The lowest cover at a mobile robot's tail closes the gap between skirt and floor. Datum: the floor midway between the drive wheels; x across, y to the rear, z up, in mm.

- Skirt above: lower edge at z 74, outline at x ±356 and y 547, corners of radius 47. It ends at the wheel arches, at y 92.
- Brackets: four arms, undersides at z 31, with M5 threads at (±160, 512) and (±320, 215).
- Two castors at (±248, 435) swivel within a radius of 74.
- A charging dock, 150 wide, comes in from the rear under the middle. Its top may be 37 above the floor.
- Ground clearance at least 20.
- Knocks from feet and pallets; 5 to 40 °C, so plastic and steel will grow differently.
- 100 a year.

For 100 large, thin covers a year, vacuum-formed ABS needs only a simple tool. The sheet is 3 mm and is painted after routing.

The wall leans inward, from the skirt's outline at the top to 17 mm further in at z 28. That lean lets it leave the tool. A 1 mm seam separates it from the skirt. At the bottom an inward flange lies flat under the bracket arms, and round notches in it keep clear of the castors.

The dock comes in through a notch 176 mm wide and 42 mm high. This leaves 13 mm on each side and 5 mm over the highest dock. The notch cuts the flange in two, but a pair of screws holds each half.

The screw holes are 10 mm for 8 mm steel sleeves, which take the screws' force so that the ABS does not creep. Washers 15 mm wide under the heads carry the flange, as an M5 button head of 9.5 mm would slip through the holes. The 1 mm all round lets the band grow: 640 mm of ABS changes by about 1 mm over 20 °C.

CAD program (build123d, mm):

```python
"""Rear band. The dock's plates come in under its notch.

It is drawn as if it lay at the front, with its notch toward -y; half a turn about z brings it to its place at the tail.
"""

import math
from functools import cache
from build123d import *

WALL = 3  # formed ABS
SEAM_GAP = 1
SKIRT_CORE = (309, 500)
SKIRT_RIM = 74
SKIRT_R = 47
BAND_FOOT, BAND_R = 28, 30
LEDGE = (614, 498)  # what the flanges of a skirt or a band leave open, from the middle of the robot
ARCH_R = 92
COVER_SCREW_OUT = 60
LIMITER_HOLE = 10
COVER_BRACKET_X = 160
COVER_BRACKET_Y = 215
DOCK_NOTCH = (176, 42)  # width, and height above the floor, of the dock's way through the rear band
THICK = 6
RAIL_X = 254
FRAME_END = 452
RAIL_OUT = RAIL_X + THICK
CASTOR_X = 248
CASTOR_Y = 435
CASTOR_SWEEP = 74
UP = (0, 0, 1)
ON_BASE = (Align.CENTER, Align.CENTER, Align.MIN)
SIDES = (1, -1)  # left, right


def outline(corners):
    """A face through corners (x, y) or (x, y, radius)."""
    points, arcs = [Vector(c[0], c[1]) for c in corners], []
    for k, corner in enumerate(corners):
        here, radius = points[k], corner[2] if len(corner) > 2 else 0
        a, b = (points[k - 1] - here).normalized(), (points[(k + 1) % len(points)] - here).normalized()
        half = math.radians(a.get_angle(b)) / 2
        arcs.append([here + a * radius / math.tan(half), here + (a + b).normalized() * radius * (1 / math.sin(half) - 1), here + b * radius / math.tan(half)] if radius else [here])
    edges = []
    for arc, following in zip(arcs, arcs[1:] + arcs[:1]):
        if len(arc) == 3:
            edges.append(Edge.make_three_point_arc(*arc))
        if (arc[-1] - following[0]).length > 1e-6:
            edges.append(Edge.make_line(arc[-1], following[0]))
    face = Face(Wire(edges))
    return face if face.normal_at().Z > 0 else -face


def beside(corners, gap):
    """The line that runs gap to the left of corners, with its radii grown or shrunk to suit."""
    points = [Vector(c[0], c[1]) for c in corners]
    lefts = [(b - a).normalized().rotate(Axis.Z, 90) for a, b in zip(points, points[1:])]
    line = []
    for corner, point, a, b in zip(corners, points, lefts[:1] + lefts, lefts + lefts[-1:]):
        moved = point + (a + b) * gap / (1 + a.dot(b))
        line.append((moved.X, moved.Y, corner[2] - math.copysign(1, a.cross(b).Z) * gap if len(corner) > 2 else 0))
    return line


def loaf(core, line):
    """A cover's body: the section line (out from the corner centres, z), carried round the rectangle core."""
    face = Plane.XZ * outline([(0, line[0][1]), *line, (0, line[-1][1])])
    low, high = sorted((line[0][1], line[-1][1]))
    with BuildPart(mode=Mode.PRIVATE) as body:
        parts = [Solid.make_box(2 * core[0], 2 * core[1], high - low, Plane((-core[0], -core[1], low)))]
        for k, (i, j) in enumerate(((1, 1), (-1, 1), (-1, -1), (1, -1))):
            corner = Vector(i * core[0], j * core[1])
            section = face.moved(Location(corner, 90 * k))
            parts.append(Solid.revolve(section, 90, Axis(corner, UP)))
            parts.append(Solid.extrude(section, Vector(0, -2 * core[1 - k % 2]).rotate(Axis.Z, 90 * k)))
        add(parts)
    return body.part


def slab(y0, y1, z0, z1):
    return Solid.make_box(1000, y1 - y0, z1 - z0, Plane((-500, y0, z0)))


OVERRUN = 12  # the forming tools run on past the trim lines


def inside(line, wall):
    """The face that lies wall inside a cover's section, which runs from its rim to its flat."""
    rises = line[-1][1] > line[0][1]
    return beside(line, wall if rises else -wall)


@cache
def band_body(wall=0):
    lean = (SKIRT_R - BAND_R) / (SKIRT_RIM - BAND_FOOT)
    return loaf(SKIRT_CORE, inside([(SKIRT_R + OVERRUN * lean, SKIRT_RIM + OVERRUN), (BAND_R, BAND_FOOT, 6), (1, BAND_FOOT)], wall))


COVER_SCREWS = [p for s in SIDES for p in ((s * COVER_BRACKET_X, -FRAME_END - COVER_SCREW_OUT), (s * (RAIL_OUT + COVER_SCREW_OUT), -COVER_BRACKET_Y))]


def ledge_opening(notches, radius):
    """What is open inside the band's flange, with round notches for the castors."""
    x, y = LEDGE[0] / 2, LEDGE[1]
    with BuildSketch(mode=Mode.PRIVATE) as opening:
        add(outline([(-x, 0), (-x, -y, 9), (x, -y, 9), (x, 0)]))
        with Locations(*notches):
            Circle(radius)
    return opening.sketch


BAND_OPENING = ledge_opening([(s * CASTOR_X, -CASTOR_Y) for s in SIDES], CASTOR_SWEEP)


def make_bottom_band():
    with BuildPart() as band:
        add(band_body())
        add(band_body(WALL), mode=Mode.SUBTRACT)
        add(slab(-600, -ARCH_R, BAND_FOOT - 1, SKIRT_RIM - SEAM_GAP), mode=Mode.INTERSECT)
        with BuildSketch(Plane.XY.offset(BAND_FOOT)):
            add(BAND_OPENING)
            with Locations(*COVER_SCREWS):
                Circle(LIMITER_HOLE / 2)
        extrude(amount=WALL, mode=Mode.SUBTRACT)
    return band.part


plain = make_bottom_band()
with BuildPart() as band:
    add(plain)
    with Locations((0, -LEDGE[1], 0)):
        Box(DOCK_NOTCH[0], 2 * SKIRT_R, DOCK_NOTCH[1], align=ON_BASE, mode=Mode.SUBTRACT)

result = band.part
```
